An M8 bolt holds a plastic cover down through a block of foam into a deck. Tightened on the foam alone it would crush it and work loose, so something must carry the bolt's force past the foam.

The bolt ends in a steel insert, 12 mm across, flush with the deck's top. The cover rests on a steel washer, 30 mm across with a 9 mm hole, whose underside is 149 mm above the deck. The hole in the foam can be up to 15 mm. The bolt is tightened to at most 5 kN. The place is wet with fresh or sea water and cannot be inspected. Two per vehicle, 24 a year.

The force can go down a plain tube round the bolt. Stock 316 tube, 12 × 1.5, is sawn to 149, and nothing more is needed.

The 9 mm bore passes the M8 bolt with 0.5 all round. The outside of 12 matches the insert, so the tube stands on steel; a wider one would partly press on the deck. It also gives the washer a seat 1.5 wide round its hole.

At 5 kN the wall carries 5,000 ÷ 49.5 mm² = 101 MPa, about half of what 316 stands before it yields.

The length is the one size that matters. If it were short, the washer would come down on the foam. 316 stands up to fresh water. Sea water that stays trapped round the tube and under the washer can pit it, out of sight, so the vehicle should be soaked in fresh water after each job in the sea.

The model, in FreeCAD:

```python
"""Short sleeve."""

import FreeCAD as App
import Part
from FreeCAD import Vector

DECK_T = 20
UPPER_DECK = 330
UPPER_TOP = UPPER_DECK + DECK_T
COVER_TOP = 612
COVER_WALL = 3
COVER_BEND, COVER_FALL = (-165, 0), 0.27  # the top bends over between these x, and then falls
DIMPLE = (54, 22)
DIMPLE_DEEP = 10
DIMPLES = [(156, -98), (156, 98), (268, -186), (268, 186), (108, 0)]  # four bolts and a vent
FLOAT_BOLTS = [(-105, -155), (-105, 155)]
FLOAT_SINK = (32, 12)
FLOAT_WASHER = (9, 30, 2)
SLEEVE_D = 12
SLEEVE_WALL = 1.5
FLOAT_LAYER = 64
FLOAT_CROWN = UPPER_TOP + 3 * FLOAT_LAYER


def cover_height(x):
    start, end = COVER_BEND
    if x < start:
        return COVER_TOP
    return COVER_TOP - COVER_FALL * ((x - start) ** 2 / (end - start) / 2 if x < end else x - (start + end) / 2)


def dimple_floor(x):
    return round(cover_height(x + DIMPLE[1] / 2) - DIMPLE_DEEP)


WASHER_SEATS = [*((x, y, FLOAT_CROWN - FLOAT_SINK[1]) for x, y in FLOAT_BOLTS), *((x, y, dimple_floor(x) - COVER_WALL - FLOAT_WASHER[2]) for x, y in DIMPLES[:4])]
seat = WASHER_SEATS[-1]

length = seat[2] - UPPER_TOP
tube = Part.makeCylinder(SLEEVE_D / 2, length)
tube = tube.cut(Part.makeCylinder(SLEEVE_D / 2 - SLEEVE_WALL, length + 2, Vector(0, 0, -1)))

result = tube
Part.show(result)
```
